A battery plug sits in a holder at a drone's tail that is open to the rear; this cover shuts it in and carries a stick-on light of 23 × 10.5 mm. From the plug's axis at the underside of the deck plate, the holder's rear face is 3.3 mm behind, 24.2 mm wide, and runs from 10 mm below to 2 mm above. The plug's back is 2.6 mm behind the axis. The opening to it is 9.4 mm wide between two ribs and 8.2 mm between two ledges, whose tops are 7.5 mm down. M2 threads enter the holder's sides 1.3 mm behind the axis and 2.2 mm down. Frame posts, 3.5 mm thick, stand 4.2 mm ahead at ±15.3 mm. The holder takes the 30 N of plugging, so the cover only stops the plug from backing out. We need 3,000 a year.

The light needs a flat back and the screws come from the sides, so the cover is a shallow U: a 1 mm plate, 26.2 × 12 mm, with two ears that hug the holder. I mould it in glass-filled nylon, which stays flat at 1 mm.

The ears reach 4.5 mm forward. That puts 2.5 mm of material ahead of each screw's centre and still passes the posts. Their 2.2 mm holes are drilled after moulding, which keeps side slides out of the tool, and the cover draws straight off to the rear. The ears are drafted for that.

The plug ends 0.7 mm short of the holder's rear face. A raised pad, 8.0 × 7.5 mm and 0.6 mm high, fills that gap down to 0.1 mm. It is narrow enough to pass between the ribs, and ends 1 mm above the ledges.

The model, in build123d:

```python
"""Plug cover. About the plug's axis, from the underside of the upper plate."""

from build123d import *

M2_CLEAR = 2.2
PLATE = 2
FOOT_H = 2
POST_L = 22
Z_LOWER = FOOT_H + PLATE  # top of the lower plate
Z_UNDER = Z_LOWER + POST_L  # underside of the upper plate
CORNER = 1
DRAFT = 0.6
PLUG, PLUG_X = (5.2, 10.2, 9.5), 58.6  # XT30: pins 5 mm apart
PLUG_PLAY, PLUG_LEDGE = 0.2, 1  # the holder's ribs, in grooves in the plug's ends, take the pull of unplugging, and its ledges the push
HOLDER_X = (54.7, 61.9)
HOLDER_W = 24.2
HOLDER_H = 10
PINCH = (59.9, 23.8)
COVER_T, COVER_EAR_X = 1, 57.4  # the cover shuts the plug in and carries the light; the side screws pinch its ears to the holder


def cover_body():
    """The plug cover before its ears are drilled."""
    back, reach, side = HOLDER_X[1] - PLUG_X, HOLDER_X[1] - COVER_EAR_X, HOLDER_W / 2 + COVER_T / 2
    face, mid = Plane.YZ.offset(back), -(HOLDER_H + PLUG_PLAY) / 2
    with BuildPart() as cover:
        with BuildSketch(face):
            with Locations((0, (PLATE - HOLDER_H) / 2)):
                RectangleRounded(HOLDER_W + 2 * COVER_T, HOLDER_H + PLATE, COVER_T / 4)
        extrude(amount=COVER_T)
        with BuildSketch(face):
            with Locations((-side, mid), (side, mid)):
                RectangleRounded(COVER_T, HOLDER_H - PLUG_PLAY, COVER_T / 4)
        extrude(amount=-reach, taper=DRAFT)
        with BuildSketch(face):  # the pad that backs the plug
            with Locations((0, PLATE - PLUG[2] / 2)):
                RectangleRounded(PLUG[1] - 2 * PLUG_LEDGE - PLUG_PLAY, PLUG[2] - 2 * PLUG_LEDGE, CORNER)
        extrude(amount=(PLUG[0] + PLUG_PLAY) / 2 - back)
    return cover.part


with BuildPart() as cover:
    add(cover_body())
    with Locations((PINCH[0] - PLUG_X, 0, PINCH[1] - Z_UNDER)):
        Cylinder(M2_CLEAR / 2, 2 * HOLDER_W, rotation=(90, 0, 0), mode=Mode.SUBTRACT)

result = cover.part
```
